A chain tensioner on the outside of a bucket elevator's base, and the 85 mm slot in which its axle moves, need a guard that comes off with a tool for adjustment. Measured from the base's end and from the axle's height, the tensioner lies between 94 and 298 mm, reaches 26 mm up and down, and stands 37 mm off the side plate; two posts, 40 mm high and tapped M6, stand at 25 and 420 mm, both 20 mm above the axle. The guard may not pass the base's end, nor reach an outrigger whose top is 97 mm below the axle; it carries no load but a knock, sits in a dry food plant, and both sides of the machine use the same part, which makes 400 a year.

The guard has to close off a slot and a screw mechanism, and come away when the chain is tightened. I make it a shallow tray of 1 mm stainless 304, laser-cut and flanged on all four sides. The flanges close the edges and stiffen the thin face over its 445 mm length.

The face rests on the two posts, 40 mm off the side plate, and clears the tensioner by 3 mm. The flanges make the tray 40.5 mm deep overall, so their edges stop 0.5 mm short of the plate. The screws therefore pull the face tight on the posts, and the edges don't scrape the side.

Two 6.6 mm holes, 395 mm apart, take the M6 screws. They lie evenly about the middle of the length, so the same tray fits the other side of the machine when it is turned round. It is 125 mm high, and its lower edge stays 34 mm above the outrigger.

CAD program (FreeCAD, mm):

```python
"""Take-up cover. Its origin is on its outer face, at the axle's height and 222.5 mm from the base's end; y runs toward the side plate."""

from math import radians, sin

import FreeCAD as App
import Part
from FreeCAD import Vector

AFT = Vector(0, 1, 0)
CLEAR = {4: 4.5, 5: 5.5, 6: 6.6, 8: 9, 10: 11, 12: 13, 14: 15, 16: 17}
COVER_T = 1
BLOCK_H = 40
TAKE_UP_COVER, COVER_POST, COVER_POST_PITCH = (445, 125), 40, 395


def flange(start, end, t, depth):
    """A flange turned inward along one fold, with its bend; the folds run clockwise."""
    bend = 2 * t
    gap = bend + t / 2
    run = end - start
    way = Vector(run).normalize()
    across = AFT.cross(way)
    origin = start + way * gap

    def at(u, v):
        return origin + across * u + AFT * v

    outer = bend - bend * sin(radians(45))
    inner = bend - t * sin(radians(45))
    profile = Part.Wire([
        Part.Arc(at(0, bend), at(outer, outer), at(bend, 0)).toShape(),
        Part.makeLine(at(bend, 0), at(bend, t)),
        Part.Arc(at(bend, t), at(inner, inner), at(t, bend)).toShape(),
        Part.makeLine(at(t, bend), at(t, depth)),
        Part.makeLine(at(t, depth), at(0, depth)),
        Part.makeLine(at(0, depth), at(0, bend)),
    ])
    return Part.Face(profile).extrude(way * (run.Length - 2 * gap))


def flanged(x, z, t, depth):
    """A side-view plate with its outer face on y = 0 and flanges turned inward all round."""
    bend = 2 * t
    outline = [Vector(-x, 0, -z), Vector(-x, 0, z), Vector(x, 0, z), Vector(x, 0, -z)]
    plate = Part.makeBox(2 * (x - bend), t, 2 * (z - bend), Vector(bend - x, 0, bend - z))
    flanges = [flange(start, end, t, depth) for start, end in zip(outline, outline[1:] + outline[:1])]
    return plate.multiFuse(flanges).removeSplitter()


TAKE_UP_POSTS = [Vector(s * COVER_POST_PITCH / 2, 0, BLOCK_H / 2) for s in (-1, 1)]

x, z = (size / 2 for size in TAKE_UP_COVER)
cover = flanged(x, z, COVER_T, COVER_POST + COVER_T - 0.5)
for post in TAKE_UP_POSTS:
    cover = cover.cut(Part.makeCylinder(CLEAR[6] / 2, 2 * COVER_T, post, AFT))

result = cover
Part.show(result)
```
